Under a treatment table's chest pad, this housing holds the electrics. Datum: x headward from the lifting column's axis, y from the centre plane, z up from the pad's underside.

- Hangs on four tabs, outer faces y ±293.8, tapped M4 at x 240 and 526.5, z −85 and −45.
- Two beams (y ±50 to ±90, underside z −80) enter from the foot end, with cables between them.
- A frame plate, x 501 to 511, y ±50, passes down through it.
- Carries a 240 × 150 circuit board centred at 345, −175, on nine pressed-in M3 standoffs, and a fan-cooled 230 V supply on M4 screws, 150 × 50 about 330, 162.
- M6 pad screws, heads 10.5 mm, are driven from below at x 240 and 526.5, y ±272.
- Far side: mains inlet 27 × 47, stop button for a 22.3 hole, and a hand switch that hangs by its magnet.
- A separate plate closes the head end at x 548.
- A steel hood covers all that carries 230 V, since a hand can reach in between the beams. Its M4 screws stand at 260, 87; 420, 87; 475, 140 and 475, 262, and an M4 earth stud at 400, 255.
- A battery sits on M4 screws at x 349 and 451, y 8.
- Below hang a harness hook, on an M8 screw at 318, −268, and two sockets: GX12 for the hand switch at 495, 228, and GX16 for the console at 381, −42. Cables to the head section leave through a grommet in a 25 mm hole at 480, 20.
- The chest belt, 108 wide and 2 thick, passes out between pad and long walls at x 382.
- 60 a year.

The hand switch's magnet and the mains inside both speak for steel: it holds the one and can be earthed against the other. 1.2 mm DC01 folds easily.

One laser-cut blank makes the floor and three walls, 96.6 mm high. Their tops stop 2.4 mm under the pad. The head end stays open, since a separate plate closes it. The long walls lie against the tabs and take two M4 screws at each.

The foot wall is cut away over 184 mm, from 17 mm above the tray's underside. That clears the beams by 2 mm and lets the cables through between them. A slot of 14 × 104 mm passes the frame plate, again with 2 mm all round.

The four holes under the pad screws are 11.5 mm, so that a screw and its key go through. Beside the supply, eight slots let air in; at 2.4 mm they are too narrow for a finger.

At the earth point a serrated washer cuts through the powder coating.

The model, in CadQuery:

```python
"""Tray."""

import math
import cadquery as cq

SHEET = 1.2
BEAM_TUBE = (40, 60, 2)
BEARER_TUBE = (40, 20, 2)
ARM_TUBE = (25, 25, 3)
CLEAR = {3: 3.4, 4: 4.5, 5: 5.5, 6: 6.6, 8: 9, 10: 11, 14: 15.5}  # clearance holes
PAD_Z = 845  # the chest pad's underside; this and the other heights up here count from the floor
COVER_TOP = PAD_Z - 2 * SHEET
FRAME_TOP = PAD_Z - BEARER_TUBE[1]
BEAM_Y = 70
BEAM_IN = BEAM_Y - BEAM_TUBE[0] / 2
BEAM_Z = FRAME_TOP - BEAM_TUBE[1]
CHEST_BEARERS = (240, 526.5)
CHEST_SCREW_Y = 272
COVER_Y = 295
TRAY_X, TRAY_Z = (214, 548), 746
TRAY_SCREW_Z = (760, 800)
PLUG_GROMMET = (25, 20)
ARMREST_BAR_X = 529.5
ARMREST_FLANGE = (2 * BEAM_IN, 70, 6)
ARMREST_HANGER_T = 10
ARMREST_HANGER_X = ARMREST_BAR_X - ARM_TUBE[0] / 2 - ARMREST_FLANGE[2] - ARMREST_HANGER_T
HOOK_X, HOOK_Y = 318, -268
BOARD_AT = (345, -175)
BOARD_HOLES = [(x, y) for x in (-114, -12, 114) for y in (-69, 69)] + [(114, -24), (-12, 0), (-114, 0)]
SUPPLY_AT, SUPPLY_BOLTS = (330, 162), (150, 50)
PANEL_Z = 793
INLET_X = 330
STOP_X = 488
STOP_HOLE = 22.3  # IEC 60947-5-1 button
EARTH_AT, GROMMET_AT = (400, 255), (480, 20)
HAND_SOCKET_AT = (495, 228)
CONSOLE_SOCKET_AT = (381, -42)
HOOD_SCREWS = [(260, 87), (420, 87), (475, 140), (475, 262)]  # a serrated washer under each head cuts through the tray's powder and earths the hood
VENT, VENT_PITCH = (40, 2.4), 7
BATTERY_AT = (400, 8)
BATTERY_BOLTS = 102
LOW = (True, True, False)
SIDES = (-1, 1)  # near, far


def grid(dx, dy, x=0, y=0):
    return [(x + i * dx / 2, y + j * dy / 2) for i in SIDES for j in SIDES]


def flange(length, height, ear=0, t=SHEET):
    """A wall along X, folded up at a radius of one thickness from a sheet that lies on z = 0 and ends at y = 0. Ears close the corners."""
    c = math.sqrt(0.5)
    fold = (
        cq.Workplane("YZ")
        .moveTo(0, 0)
        .threePointArc((2 * t * c, 2 * t * (1 - c)), (2 * t, 2 * t))
        .lineTo(t, 2 * t)
        .threePointArc((t * c, t * (2 - c)), (0, t))
        .close()
        .extrude(length / 2, both=True)
    )
    wall = cq.Workplane(origin=(0, 1.5 * t, 2 * t)).box(length + 2 * ear, t, height - 2 * t, centered=LOW)
    return fold.union(wall)


CHEST_NUTS = [(x, s * CHEST_SCREW_Y) for x in CHEST_BEARERS for s in SIDES]
BEND = 2 * SHEET  # outside radius of their folds
CORNER_EAR = SHEET - 0.3  # a wall between two others ends this far past the floor
TRAY_VENTS = [(SUPPLY_AT[0] + VENT_PITCH * k, SUPPLY_AT[1] + 85) for k in range(-10, -2)]
BATTERY_SCREWS = [(BATTERY_AT[0] + s * BATTERY_BOLTS / 2, BATTERY_AT[1]) for s in SIDES]
BOARD_POSTS = [(BOARD_AT[0] + x, BOARD_AT[1] + y) for x, y in BOARD_HOLES]


def make_tray():
    """In the brief's x and y, but with the tray's underside on z = 0, 99 below the pad's."""
    length, middle, height = TRAY_X[1] - TRAY_X[0] - 2 * BEND, sum(TRAY_X) / 2, COVER_TOP - TRAY_Z

    floor = (
        cq.Workplane()
        .moveTo(middle, 0)
        .rect(length, 2 * (COVER_Y - BEND))
        .pushPoints(TRAY_VENTS)
        .slot2D(*VENT, 90)
        .pushPoints([*grid(*SUPPLY_BOLTS, *SUPPLY_AT), EARTH_AT, *HOOD_SCREWS, *BATTERY_SCREWS])
        .circle(CLEAR[4] / 2)
        .pushPoints(BOARD_POSTS)
        .circle(4.2 / 2)
        .pushPoints([(HOOK_X, HOOK_Y)])
        .circle(CLEAR[8] / 2)
        .pushPoints(CHEST_NUTS)  # the chest pad's screws and their key pass here
        .circle(11.5 / 2)
        .pushPoints([HAND_SOCKET_AT])  # GX12
        .circle(12.2 / 2)
        .pushPoints([CONSOLE_SOCKET_AT])  # GX16
        .circle(16.2 / 2)
        .pushPoints([GROMMET_AT])
        .circle(PLUG_GROMMET[0] / 2)
        .extrude(SHEET)
    )
    hanger = (
        cq.Workplane(origin=(ARMREST_HANGER_X + ARMREST_HANGER_T / 2, 0, 0))
        .rect(ARMREST_HANGER_T + 4, 2 * BEAM_IN + 4)
        .extrude(SHEET)
        .edges("|Z")
        .fillet(2)
    )
    piece = floor.cut(hanger)

    side = flange(length, height, BEND).translate((0, COVER_Y - BEND, 0))
    for angle in (180, 0):
        piece = piece.union(side.rotate((0, 0, 0), (0, 0, 1), angle).translate((middle, 0, 0)))
    end = flange(2 * (COVER_Y - BEND), height, CORNER_EAR).rotate((0, 0, 0), (0, 0, 1), 90)
    piece = piece.union(end.translate((TRAY_X[0] + BEND, 0, 0)))

    # the beams and the cables pass here
    passage = cq.Workplane(origin=(TRAY_X[0], 0, BEAM_Z - 2 - TRAY_Z)).box(
        10, 2 * (BEAM_Y + BEAM_TUBE[0] / 2 + 2), height, centered=LOW
    )
    screws = (
        cq.Workplane("XZ", origin=(0, COVER_Y, -TRAY_Z))
        .pushPoints([(x, z) for x in CHEST_BEARERS for z in TRAY_SCREW_Z])
        .circle(CLEAR[4] / 2)
        .extrude(2 * COVER_Y)
    )
    piece = piece.cut(passage).cut(screws)

    panel = cq.Workplane("XZ", origin=(0, COVER_Y, PANEL_Z - TRAY_Z))
    # IEC 60320 C14 inlet with switch and fuse
    inlet = panel.moveTo(INLET_X, 0).rect(27.5, 47.5).extrude(SHEET).edges("|Y").fillet(2)
    inlet_screws = panel.pushPoints([(INLET_X + s * 20, 0) for s in SIDES]).circle(CLEAR[3] / 2).extrude(SHEET)
    stop = panel.moveTo(STOP_X, 0).circle(STOP_HOLE / 2).extrude(SHEET)
    return piece.cut(inlet).cut(inlet_screws).cut(stop)


result = make_tray()
```
